A cleaning robot backs up to its station, which then sucks out its dust. This piece closes the gap between the two. Datum: end of the station's spigot, x toward the robot.
- Spigot: 58 x 32.5 mm outside at its foot with 6 mm corners, tapering to 57.8 x 32.3 mm at its end, round a passage of 54 x 28.5 mm. It stands 9 mm out of the panel.
- Robot: its rear face stops at x 11.6. That face is flat for 57 mm and then curves away at 165 mm radius.
- A flap on the robot, 40 mm wide and 26 mm high, swings out into the passage when suction starts and must not catch, even with the robot 5 mm off to one side.
- Suction: up to 18 kPa.
- The robot must not be pushed off its charging contacts.
- Several dockings a day for years, in dust; replaceable by hand.
- 40,000 a year.

The seal must give easily along x but not collapse inward, and it must keep its spring for years. Silicone does that better than most rubbers. It also stretches enough to be stripped off its core in spite of the fold.

The sleeve's first 7 mm have a bore of 56 x 30.5 mm. On the tapered spigot that is a stretch of about 3.5%, by which the sleeve holds and still pulls off by hand. A bore of 57.7 x 32.2 mm would be stretched by only 0.2 to 0.4%. Moulded silicone of this size varies by more than that, so the sleeve could sit loose and drop off.

Beyond the spigot it widens to a single bellows fold at x 4 and narrows again toward the lip. The fold lets the lip move back with little force. The lip ends at x 12.3, so the docked robot presses it back by about 0.7 mm. With the robot 5 mm off, one side of the lip meets the curve of its face. The steel hoop behind the lip keeps it flat, so that side is pressed back with the rest and stands about 0.7 mm clear: a leak of about 25 square millimetres, beside a passage of 1500.

The wall is about 1.35 mm thick on the spigot and at the lip, but only 1.0 mm on the two slopes of the fold. At rest the bore is nowhere narrower than the passage, so the flap keeps 7 mm on each side when the robot is centred and 2 mm when it stands 5 mm off.

Against 18 kPa that wall alone would be too weak. With silicone at 2 MPa, a strip 1 mm wide, 1.35 mm thick and 12.3 mm long would sink by 0.018 x 12.3^4 / (185 x 2 x 0.205) = 5.4 mm even if its lip were held, and the lip is free: the mouth would fold in and catch the flap. So a closed hoop of 1.5 mm square stainless wire, welded at its joint, is moulded in 2 mm behind the lip, with the wall thickened outward to 3 mm round it, from x 8.8 to 11.8. Its long sides bow in by only about 0.1 mm, and being square it can't roll in the silicone. The 8.8 mm of wall between spigot and hoop, taken as 1.0 mm thick throughout, sinks by about 0.018 x 8.8^4 / (384 x 2 x 0.083) = 1.7 mm, and most at the fold, where the bore stands 3.65 mm outside the passage, so the flap keeps its room. The fold itself stays thin and free of wire: a hoop in its crest would lock it, and the lip could push the robot off its contacts. The hoop can't stretch over the core's fold, so the core leaves through the spigot's end of the sleeve, which stretches by about 10% to let the fold past.

The model, in build123d, is the silicone, with the hoop's channel left free in it:

```python
"""Suction mouth. A silicone sleeve with one bellows fold and a lip that the docked robot presses back.
A steel hoop, moulded in behind the lip, holds it open against the suction.
x and y start from the docked robot's centre and z from the floor, so the spigot's end lies at x -174."""

from build123d import *

TANK_X = (-162.5, -80)
STATION_X = -263
STATION_SIZE = (178, 407)
FRONT_X = STATION_X + STATION_SIZE[0] / 2
MOUTH_W, MOUTH_Z = 54, (22.5, 51)  # 7 mm wider each side than the port's flap
FRONT = Plane.YZ  # sketches seen from the front; heights run toward +x


def rect(x0, x1, y0, y1, r=0):
    with BuildSketch() as sketch:
        with Locations(((x0 + x1) / 2, (y0 + y1) / 2)):
            RectangleRounded(abs(x1 - x0), abs(y1 - y0), r) if r else Rectangle(abs(x1 - x0), abs(y1 - y0))
    return sketch.sketch


def cut(*shapes):
    add(list(shapes), mode=Mode.SUBTRACT)


m0, m1 = MOUTH_Z
rows = ((FRONT_X - 7, 1.15), (FRONT_X + 1, 1.15), (FRONT_X + 4, 3.8), (FRONT_X + 7, 1), (TANK_X[0] + 0.8, 0.6))  # x, and how far the bore stands off the passage
HOOP, HOOP_X, HOOP_OFF = 1.5, FRONT_X + 10.3, 2.1  # the hoop's square wire, and its middle: x, and how far it stands off the passage

def hoop_rows(half):
    return [(HOOP_X + way * half, HOOP_OFF) for way in (-1, 1)]

def sleeve(by, rows=rows):
    return Solid.make_loft([(FRONT.offset(x) * rect(-MOUTH_W / 2 - g - by, MOUTH_W / 2 + g + by, m0 - g - by, m1 + g + by, 4 + g + by)).face().outer_wire() for x, g in rows], ruled=True)

with BuildPart() as mouth:
    add(sleeve(1.2))
    add(sleeve(HOOP, hoop_rows(HOOP)))  # the thicker wall round the hoop
    cut(sleeve(-0.15))
    # the hoop's channel, which the moulded-in wire fills
    cut(sleeve(HOOP / 2, hoop_rows(HOOP / 2)) - sleeve(-HOOP / 2, hoop_rows(HOOP / 2)))

result = mouth.part
```
